Two of these brackets, left and right, hang a console server in a 19-inch rack by one end, so 8,000 are needed a year. Measured in mm from the case's end edge at the rack posts, at mid-height of its side, the case offers M4 threads 31 and 120 back, 9.5 above and below, and an air vent 51.3 long and 25.5 high centred 66 back that must stay open; the rack takes M6 screws 15.55 out, 15.875 above and below, and its panel edge lies 24.3 out. Each bracket carries 18 N acting 120 back and 5 N acting 240 back, with under 1 mm of sag at 240; it has 8 of room beside the case and 43.65 of height.

The bracket is an L of 2 mm DC01 steel. The load's moment is 18 × 120 + 5 × 240 = 3,360 N·mm, so the rack screws, 31.75 mm apart, take 106 N each. At 13.55 mm from the leg, half the flange (21.7 × 2 mm) sees 99 MPa, under the 140 MPa yield. At 1.5 mm it would see about 180 MPa.

It is symmetrical about mid-height, so turning it over makes the other hand. With 8,000 of one shape, a progressive die pays. Tumbling and black powder follow.

The leg is 146 mm long, reaching past the rear screws. A 53 × 27 mm window keeps the vent open and leaves 8.2 mm strips above and below. The M4 holes are countersunk to save side room. The rack slots are 10 × 7 mm, which gives M6 screws sideways play. Free corners are rounded to 2 mm for handling.

CAD program (CadQuery, mm):

```python
"""Rack ear."""

import cadquery as cq

W, D, H = 434, 240, 43.4  # under the 43.65 of 1U when painted
CORNER = 2  # free corners
CSK_M4 = (7.5, 5.5)
VENT_Y = (66, D - 66)
VENT_SIZE = (53, 27)
RACK_W, RACK_HOLES, RACK_PITCH, RACK_SLOT = 482.6, 465.1, 31.75, (10, 7)
EAR_T, EAR_R, EAR_L = 2, 2, 146
EAR_W, SLOT_X = (RACK_W - W) / 2, (RACK_HOLES - W) / 2
EAR_Y = (31, D / 2)
EAR_Z = (-9.5, 9.5)
EAR_SEATS = [(y, z) for y in EAR_Y for z in EAR_Z]


ear = (
    cq.Workplane("XY")
    .polyline([(0, EAR_L), (0, 0), (EAR_W, 0), (EAR_W, EAR_T), (EAR_T, EAR_T), (EAR_T, EAR_L)])
    .close()
    .extrude(H / 2, both=True)
    .edges("|Z")
    .edges(cq.selectors.NearestToPointSelector((0, 0, 0)))
    .fillet(EAR_R + EAR_T)
    .edges("|Z")
    .edges(cq.selectors.NearestToPointSelector((EAR_T, EAR_T, 0)))
    .fillet(EAR_R)
    .edges("(|Y and >X) or (|X and >Y)")
    .fillet(CORNER)
)

slots = (
    cq.Workplane("XZ")
    .pushPoints([(SLOT_X, -RACK_PITCH / 2), (SLOT_X, RACK_PITCH / 2)])
    .slot2D(*RACK_SLOT)
    .extrude(-EAR_T)
)

# leaves the side vent open
vent = (
    cq.Workplane("YZ")
    .center(VENT_Y[0], 0)
    .rect(*VENT_SIZE)
    .extrude(EAR_T)
    .edges("|X")
    .fillet(CORNER)
)

result = (
    ear.cut(slots)
    .cut(vent)
    .copyWorkplane(cq.Workplane("YZ", origin=(EAR_T, 0, 0)))
    .pushPoints(EAR_SEATS)
    .cskHole(CSK_M4[1], CSK_M4[0], 90)
)
```
